The lower of two coaxial knobs under a microscope's stage moves the slide sideways, 28.3 mm a turn, against a drag of up to about 38 N mm. It fits a plain 4 mm steel axle that ends 88 mm below the stage's top face; a wave washer presses on the knob's upper face at 76 mm with 30 N, and the other knob, 28.5 mm across, ends at 73 mm. With the stage fully back, the rim of the coarse focus knob comes within 17.8 mm of the axle's centre. Students turn the knob all day with bare fingers, sometimes with 20 N at the rim against the end stop, and it is wiped with 70% ethanol; 4,000 are made a year.

Fingers need a rim large enough to place a specimen finely, yet the focus knob limits the radius to 17.8 mm. At 26 mm diameter the rim moves 82 mm for 28.3 mm of slide, a 2.9 to 1 reduction, and 4.8 mm stays free behind. The drag takes 38/13 = 2.9 N.

Aluminium 6061 bar is turned, knurled with 66 grooves for grip, and anodised black to stand handling and alcohol. The 18 mm length gives room for fingertips below the upper knob.

The 4.05 mm bore is reamed right through. The axle fills its upper 12 mm, so no steel end sticks out below. An M3 set screw bears on the axle halfway along that length.

At the stop, 20 N gives 260 N mm, or 130 N at the axle's surface. With friction 0.15 on the screw and on the opposite wall, the screw must press with 130/0.3 = 433 N. That grip on a round axle is still to be tested.

The part in CadQuery (millimetres):

```python
"""X knob."""

import cadquery as cq

PITCH_COUNT = 66
depth = 0.25

knob = (
    cq.Workplane("XY", origin=(0, 0, -94))
    .circle(26 / 2)
    .extrude(18)
    .edges("%CIRCLE")
    .chamfer(0.5)
    .faces(">Z")
    .workplane()
    .hole(4.05)
)

grooves = (
    cq.Workplane("XY", origin=(0, 0, -94))
    .polarArray(26 / 2, 180 / PITCH_COUNT, 360, PITCH_COUNT)
    .polygon(4, 2 * depth)
    .extrude(18)
)
knob = knob.cut(grooves)

# M3 tapped hole, from the back of the rim (+Y) into the bore
tapped = cq.Workplane("XZ", origin=(0, 13, -82)).circle(3 / 2).extrude(12)
knob = knob.cut(tapped)

result = knob
```
